Two angular contact bearings, 26 mm outside and 8 mm wide each, sit flush in a block and fix the upper end of a vertical ball screw; something has to keep their outer rings from being pushed out upward by as much as 300 N when the axis stalls. From the screw's axis, the block's top offers four M3 threads at ±14 mm both ways and reaches 25 mm to the front, 31 mm to the back and 30 mm to each side. A lock nut turns with the screw directly on the inner ring; it is 14.5 mm in diameter for its first 4 mm, then 16 mm square and 20.1 mm across its rounded corners up to its full height of 12 mm, and a motor plate lies 18 mm above the block. The place is covered and lightly greased, and 600 pieces are wanted yearly.

A flat ring plate is enough, so it is laser-cut from 3.04 mm S235, tumbled and zinc plated. Nothing needs machining, as the block's top gives the flat face.

The bore is the one size that matters. At 22 mm it laps 2 mm over each side of the outer ring and leaves 3.7 mm round the lower part of the turning nut. The nut's square turns 1 mm above the plate, and even its corners are narrower than the bore.

The outside is 38 mm square with 4 mm corners, which leaves 5 mm of metal from each hole's centre to the edge and stays inside the block's top.

For strength, take the section across the bore: two strips, 16 mm wide together. Half the load, 150 N, acts 6.4 mm inside the screw row, so the stress is 960 N mm / 24.6 mm³ = 39 MPa, far below the 235 MPa yield. With M3 heads 3 mm high, the stack is 6 mm, under the 18 mm available.

The part in FreeCAD (millimetres):

```python
"""Bearing retainer. The screw's axis stands at x = 0, y = 79; the block's top lies at z = 250, and the front is toward -y."""

import FreeCAD as App
import Part
from FreeCAD import Vector

CLEARANCE = {3: 3.4, 4: 4.5, 5: 5.5, 6: 6.6, 8: 9}


def pair(half, middle=0):
    return (middle - half, middle + half)


SCREW_Y = 79
BEARING_Z, RETAINER_T = (232, 250), 3.04
RETAINER_FIX = [Vector(x, y, BEARING_Z[1]) for x in pair(14) for y in pair(14, SCREW_Y)]


def drill(shape, points, d, depth):
    return shape.cut([Part.makeCylinder(d / 2, depth, p) for p in points])


plate = Part.makeBox(38, 38, RETAINER_T, Vector(-19, SCREW_Y - 19, BEARING_Z[1]))
corners = [e for e in plate.Edges if e.BoundBox.ZLength > RETAINER_T / 2]
plate = plate.makeFillet(4, corners)
plate = drill(plate, [Vector(0, SCREW_Y, BEARING_Z[1])], 22, RETAINER_T)
# The clearance holes of the screw pattern
plate = drill(plate, RETAINER_FIX, CLEARANCE[3], RETAINER_T)

result = plate
Part.show(result)
```
